- Job: close the top of a telescopic mast rail, so that the stage running inside it cannot leave at the top.
- Rail: a steel channel 174 wide and 66 deep, with web and flanges 25 thick. Datum: the middle of the web's back, at the rail's top end.
- A rubber buffer, Ø40 × 10 with an M8 stud 13 long, hangs below the cap, 46 from the datum toward the open side.
- The running stage's roller bracket arrives under it, 30 to 74 from the datum.
- Neighbouring rails slide past 8 mm away from the channel's outline.
- Upward force if the lift is driven into the stop with empty forks: 26 kN a cap on the middle stage, the worse of the two stages that carry caps. The main rams push with 99 kN; about 9 lifts that stage and 2 × 19 the inner stage, carriage and head, which rise twice as fast; two caps share the other 52.
- It must come off to take the stage out.
- 800 a year.

Since other rails pass 8 mm away, the cap takes exactly the channel's outline, 174 × 66, with its corners rounded by 5. It is laser cut from 25 mm S355.

Removal rules out a weld. Three 13.5 mm holes take M12 screws into the rail's end, each over the middle of solid metal: one in each flange, 149 apart, and one in the web.

The buffer's M8 thread goes right through, 46 from the web's back, so the rubber lies between the flanges and in the bracket's path.

The stop force acts midway between the two flange screws: 26,000 × 149 / 4 = 969 N m. Across the holes 44.5 mm of width is left, which gives 209 MPa at 25 thick. That is 61% of the 345 MPa at which S355 of this thickness yields. A cap 20 thick would reach 326 MPa, or 95%, too little in hand for a stop that is met at speed. The screws are M12 × 50, so that 25 of their length is in the rail. Each flange screw holds about 13 kN.

The part in CadQuery (millimetres):

```python
"""Rail cap. Keeps the next stage, or the carriage, from running out of the top."""

import cadquery as cq

RAIL = (174, 66, 25)
RAIL_CAP_T, RAIL_CAP_BUFFER = 25, (0, 46)
CLEARANCE = {3: 3.4, 4: 4.5, 5: 5.5, 6: 6.6, 8: 9, 10: 11, 12: 13.5, 16: 17.5, 20: 22, 24: 25}


def both(half):
    return -half, half


RAIL_CAP_HOLES = [(x, 45) for x in both((RAIL[0] - RAIL[2]) / 2)] + [(0, RAIL[2] / 2)]

result = (
    cq.Workplane("XY")
    .box(RAIL[0], RAIL[1], RAIL_CAP_T, centered=(True, False, False))
    .edges("|Z")
    .fillet(5)
)

# Clearance holes for the screws
result = result.cut(
    cq.Workplane("XY").pushPoints(RAIL_CAP_HOLES).circle(CLEARANCE[12] / 2).extrude(RAIL_CAP_T)
)

# Tapped hole for the buffer, drawn at the thread's diameter
result = result.cut(
    cq.Workplane("XY").pushPoints([RAIL_CAP_BUFFER]).circle(8 / 2).extrude(RAIL_CAP_T)
)
```
